Shaft for a 4100 rpm motor. Zero is the rear face of the front bearing; plus is rearward.

- Pinion: bore 18, −64 to −42, key 6 × 6 × 18, circlip in front
- Lip seal on 30 mm: −29 to −22
- Front bearing: bore 30, −16 to 0, circlip in front
- Brake hub: bore 35, 44 to 70, key 10 × 8 × 22, a 0.5 mm shim at each end, circlip in front
- Rotor core: bore 36, 92 to 202
- Rear bearing: bore 25, 249 to 264
- Resolver rotor: bore 12, 272 to 289, then an M12 × 1 nut 7.6 mm high

Pinion, front bearing and brake go on from the front, the rest from the rear. Torque peaks at 30 Nm, with 1.6 kN sideways at the pinion's middle and, from its helical teeth, 0.4 kN of thrust either way, 20 mm off the axis. The air gap is 0.3 mm, so seats must run true. 2,000 a year.

Parts arrive from both ends, so the diameters climb to one 42 mm collar between brake and rotor and fall again behind it. Every part slides over smaller steps to its own shoulder. With the front bearing's own 30.012 mm, the seal's track would have that bearing pressed along it, which can score it. So the track is 29.95 mm from its front end to the bearing's circlip groove, 0.05 mm under the bearing's bore.

I turn it from C45 and grind all seats between centres, which keeps them in line for the 0.3 mm air gap. The seal's track is hardened. No seat ends in a sharp inside corner, which no grinding wheel can cut and where cracks start. The brake's shim and the rotor core have no chamfer to clear a radius, so the seats on both sides of the collar end in an undercut 2 mm wide and 0.3 mm deep. It goes 0.3 mm into the collar's face too, which keeps its 0.25 mm corner radius clear of the shim. The other shoulders have a 0.4 mm radius, which the 0.5 mm chamfers in the bores clear.

The worst bending is where the 18 mm stub meets its shoulder: 1.6 kN × 11 mm, plus up to 0.4 kN × 20 mm from the thrust, over 573 mm³ gives at most 45 MPa. Along the stub the keyway leaves 14.5 mm, and 30 Nm twists that with 50 MPa. C45 has ample margin.

The stub's first stretch is 17.99 mm, so the pinion finds its key before the 18.02 mm press seat grips. The rotor seat is 36.04 mm and holds the core by interference. Bearing journals are 0.012 mm oversize.

The part in CadQuery (millimetres):

```python
"""Motor shaft. Z runs rearward, and the rear face of the front bearing, the brief's zero, lies at z = 10."""

from math import radians, tan
import cadquery as cq

PRESS = 0.04
MOTOR_JOURNAL, JOURNAL = 0.012, 0.02  # interference of the bearing journals (k5), and of the pinion's press seat
SLIDE = 0.01
LEAD = 0.5  # lead-in chamfer
FRONT_BEARING = (30, 62, 16)
REAR_BEARING = (25, 52, 15)
SHIM = 0.5  # packs of DIN 988 shims, made up in steps of 0.05 at assembly
SHAFT_CLIP = {18: (17, 1.2, 1.3, 2.4), 30: (28.6, 1.5, 1.6, 3.5), 35: (33, 1.5, 1.6, 3.9)}  # DIN 471
BRAKE_KEY, FIRST_KEY = (10, 8, 22, 5, 3.3), (6, 6, 18, 3.5, 2.8)  # the second is the pinion's
RIM_L, FRAME_L, SHIELD_L = 15, 249, 21
FRAME_END = RIM_L + FRAME_L
REAR_FACE = FRAME_END + SHIELD_L
FRONT_SEAT = -6
REAR_SEAT = FRAME_END - 5
STACK_AT, SHEETS, SHEET_T = 102, 220, 0.5  # the rotor core's front end, its number of sheets and their thickness
STACK_L = SHEETS * SHEET_T
CORE_BORE = 36
BRAKE_HUB, BRAKE_HUB_AT = (35, 48, 26), 54
RESOLVER_L = 17
RESOLVER_SHAFT = 12
RESOLVER_AT = REAR_FACE - 3
SHAFT_NOSE, SHAFT_END = -32, 307
STUB_D, STUB_OVER, STUB_PILOT = 18, 3.5, 6  # the pinion slides over the pilot and onto its key before the press fit grips
COLLAR_D, NECK_D, CENTRE_HOLE = 42, 32, 3
SEAL_TRACK = 29.95  # the front bearing slides over it
CORNER_R = 0.4  # in the shoulders; the chamfers in the bores clear it
UNDERCUT_L, UNDERCUT_DEPTH, UNDERCUT_R = 2, 0.3, 0.25  # at the collar, since shim and rotor core have no chamfer
INPUT_FACE = 22


def chamfered(corners):
    """(diameter, z) or (diameter, z, chamfer) corners as a list of (radius, z) points."""
    flat = [cq.Vector(c[0] / 2, c[1]) for c in corners]
    points = []
    for i, (corner, p) in enumerate(zip(corners, flat)):
        near = (flat[i - 1], flat[(i + 1) % len(flat)])
        points += [p + (q - p).normalized() * corner[2] for q in near] if len(corner) > 2 else [p]
    return [(p.x, p.y) for p in points]


def revolved(corners):
    return cq.Workplane("XZ").polyline(chamfered(corners)).close().revolve(360, (0, 0, 0), (0, 1, 0))


def ring(bore, outside, z0, z1):
    return revolved([(bore, z0), (outside, z0), (outside, z1), (bore, z1)])


def stepped(start, steps):
    """Corners along a shaft from (diameter, end) steps, each with a lead-in on its outer corner."""
    corners, z = [], start
    for i, (d, end) in enumerate(steps):
        before, after = steps[i - 1][0] if i else 0, steps[i + 1][0] if i + 1 < len(steps) else 0
        corners += [(d, z, LEAD) if d > before + 3 * LEAD else (d, z), (d, end, LEAD) if d > after + 3 * LEAD else (d, end)]
        z = end
    return corners


def keyway(key, d, z):
    """The pocket for a key in the +X side of a shaft, centred on z."""
    return (
        cq.Workplane("YZ")
        .workplane(offset=d / 2 - key[3])
        .center(0, z)
        .slot2D(key[2], key[0], 90)
        .extrude(key[1])
    )


def shaft_groove(d, face):
    """Root diameter and limits of a DIN 471 groove whose clip lies between its loaded flank and a part at z = face."""
    root, thick, width, _ = SHAFT_CLIP[d]
    return root, face - thick, face - thick + width


def undercut(d, face, way):
    """An undercut in a seat that runs from a shoulder at z = face; it goes into the shoulder too."""
    section = (
        cq.Sketch()
        .rect(2 * UNDERCUT_DEPTH, UNDERCUT_L + UNDERCUT_DEPTH)
        .vertices()
        .fillet(UNDERCUT_R)
        .reset()
    )
    centre = cq.Location(cq.Vector(d / 2, face + way * (UNDERCUT_L - UNDERCUT_DEPTH) / 2, 0))
    return cq.Workplane("XZ").placeSketch(section.moved(centre)).revolve(360, (0, 0, 0), (0, 1, 0))


FRONT_BACK = FRONT_SEAT + FRONT_BEARING[2]
BRAKE_CLIP, COLLAR_AT = BRAKE_HUB_AT - SHIM, BRAKE_HUB_AT + BRAKE_HUB[2] + SHIM
RESOLVER_END = RESOLVER_AT + RESOLVER_L
INPUT_AT = SHAFT_NOSE - INPUT_FACE
SHAFT_TIP, INPUT_KEY_AT = INPUT_AT - STUB_OVER, INPUT_AT + INPUT_FACE / 2
SHAFT_STEPS = [(STUB_D - SLIDE, INPUT_AT + STUB_PILOT), (STUB_D + JOURNAL, SHAFT_NOSE), (SEAL_TRACK, FRONT_SEAT), (FRONT_BEARING[0] + MOTOR_JOURNAL, FRONT_BACK), (BRAKE_HUB[0], COLLAR_AT), (COLLAR_D, STACK_AT),
               (CORE_BORE + PRESS, STACK_AT + STACK_L + 1), (NECK_D, REAR_SEAT), (REAR_BEARING[0] + MOTOR_JOURNAL, RESOLVER_AT), (RESOLVER_SHAFT, SHAFT_END)]
SHAFT_GROOVES = [shaft_groove(STUB_D, INPUT_AT), shaft_groove(30, FRONT_SEAT), shaft_groove(35, BRAKE_CLIP), (RESOLVER_SHAFT - 1.6, RESOLVER_END - 2.5, RESOLVER_END - 0.5)]
BRAKE_KEY_AT = BRAKE_HUB_AT + BRAKE_HUB[2] / 2
ROUNDED_SHOULDERS = [SHAFT_NOSE, FRONT_BACK, STACK_AT + STACK_L + 1, REAR_SEAT, RESOLVER_AT]
UNDERCUTS = [(BRAKE_HUB[0], COLLAR_AT, -1), (CORE_BORE + PRESS, STACK_AT, 1)]  # seat diameter, face of the collar, and the seat's way from it


def solid_shaft(start, steps):
    """The stepped shaft with a conical centre hole in each end."""
    end = steps[-1][1]
    mouth = 2 * CENTRE_HOLE * tan(radians(30))
    return revolved([(0, start + CENTRE_HOLE), (mouth, start), *stepped(start, steps), (mouth, end), (0, end - CENTRE_HOLE)])


shaft = solid_shaft(SHAFT_TIP, SHAFT_STEPS)
circles = shaft.edges("%CIRCLE").vals()  # the smallest at each shoulder is its inside corner
inside_corners = [min((e for e in circles if abs(e.Center().z - z) < 0.1), key=lambda e: e.radius()) for z in ROUNDED_SHOULDERS]
shaft = shaft.newObject(inside_corners).fillet(CORNER_R)
for d, face, way in UNDERCUTS:
    shaft = shaft.cut(undercut(d, face, way))
for root, z0, z1 in SHAFT_GROOVES:
    shaft = shaft.cut(ring(root, root + 4, z0, z1))
shaft = shaft.cut(keyway(FIRST_KEY, STUB_D, INPUT_KEY_AT))
shaft = shaft.cut(keyway(BRAKE_KEY, BRAKE_HUB[0], BRAKE_KEY_AT))

result = shaft
```
